Round sewers of 300 to 600 mm meet a crawler's wheel at a slant, and the slant changes with the pipe. The tyre must grip at all of them. Datum: wheel axis, z outward from the chassis middle.

- Contact runs from 19 degrees (600 mm pipe) to 51 degrees (300 mm), measured from the radial direction about a centre 18.5 mm off the axis at z = 87.
- It sits on a rigid core from z = 88.5 to 111.2. The core's outside is an arc of 33.1 mm radius about that centre; its inner side is stepped down to 88.4 mm diameter below z = 90.7.
- A flat ring, 70 mm across, clamps it from outside at z = 113.
- An equal wheel turns 126 mm away.
- Load 61 N; torque up to 5.8 N m.
- Grease, sewage, grit. Replaceable. 600 a year.

Since the contact wanders round an arc, I make the tread that arc: 35 mm radius about the given centre. Six rows of 32 studs stand square to it, from 7.5 to 51 degrees, so a row is near the wall in every pipe. They are 5 mm high at the large side and 2.8 mm at the face. Over the studs the tyre measures 117 mm, which leaves 9 mm to the next wheel.

NBR resists grease. The carcass is 2.2 mm thick and 0.3 mm tighter than the core, so it is stretched on. One bead hooks behind the core; the other is a flat lip that stands 0.4 mm proud under the clamp ring. If that squeeze presses with about 670 N, friction of 0.5 at 33 mm radius holds 11 N m, to be tested against the 5.8.

For moulding, the studs taper by 4 degrees. The inner wall stops at 89 mm diameter, so the rubber stretches only about 15% as it strips off the mould's core.

The part in build123d (millimetres):

```python
"""Tyre."""

import functools
import math
from build123d import *

RIM_AT = 88.5
WHEEL_FACE = 116
RING_D = 70
RING_T = 3
CROWN_AT, CROWN_R = (18.5, 87), 35  # centre and radius of the tyre's section
CARCASS, LIP_D, SQUEEZE = 2.2, 62, 0.4
BEAD_D = 89  # the inner side wall stops short of the rim, so that the tyre strips from its mould
STUDS, STUD_D, STUD_TAPER = 32, 4.8, 4
STUD_ROWS = [(7.5, 5), (16, 4.6), (25, 4.3), (34, 4), (43, 3.6), (51, 2.8)]  # place on the crown, height


def polar(r, angle, centre=(0, 0)):
    return centre[0] + r * math.cos(math.radians(angle)), centre[1] + r * math.sin(math.radians(angle))


def crown(inset, low, high, *rest):
    """A section whose outer side is the tread's arc, an inset under it, between two heights."""
    radius = CROWN_R - inset
    first, last = (math.degrees(math.asin((z - CROWN_AT[1]) / radius)) for z in (low, high))
    with BuildSketch(Plane.XZ) as section:
        with BuildLine():
            ThreePointArc(*[polar(radius, a, CROWN_AT) for a in (first, 30, last)])
            Polyline(polar(radius, last, CROWN_AT), *rest, polar(radius, first, CROWN_AT))
        make_face()
    return section.sketch


def tyre_room():
    """What the carcass encloses."""
    side, lip = RIM_AT + CARCASS, WHEEL_FACE - RING_T + SQUEEZE
    return crown(CARCASS, side, lip - CARCASS, (LIP_D / 2, lip - CARCASS), (LIP_D / 2, lip), (0, lip), (0, RIM_AT), (BEAD_D / 2, RIM_AT), (BEAD_D / 2, side))


@functools.cache
def make_tyre():
    """A studded carcass that is stretched over its core: one bead hooks behind the core, and the wheel ring clamps the other."""
    ring, face, lip = RING_D / 2 + 0.1, WHEEL_FACE - 0.3, WHEEL_FACE - RING_T + SQUEEZE
    with BuildPart() as tyre:
        revolve(crown(0, RIM_AT, face, (ring, face), (ring, lip), (0, lip), (0, RIM_AT)), Axis.Z)
        revolve(tyre_room(), Axis.Z, mode=Mode.SUBTRACT)
        studs = []
        for row, (angle, height) in enumerate(STUD_ROWS):
            (r, z), (dr, dz), length, tip = polar(CROWN_R + height, angle, CROWN_AT), polar(-1, angle), height + 0.8, STUD_D / 2 - 0.05 * row
            stud = Solid.make_cone(tip, tip + length * math.tan(math.radians(STUD_TAPER)), length, Plane((r, 0, z), z_dir=(dr, 0, dz)))
            studs += [stud.rotate(Axis.Z, 360 * (k + 0.3 + row / 2) / STUDS) for k in range(STUDS)]
        add(studs)
    return tyre.part


result = make_tyre()
```
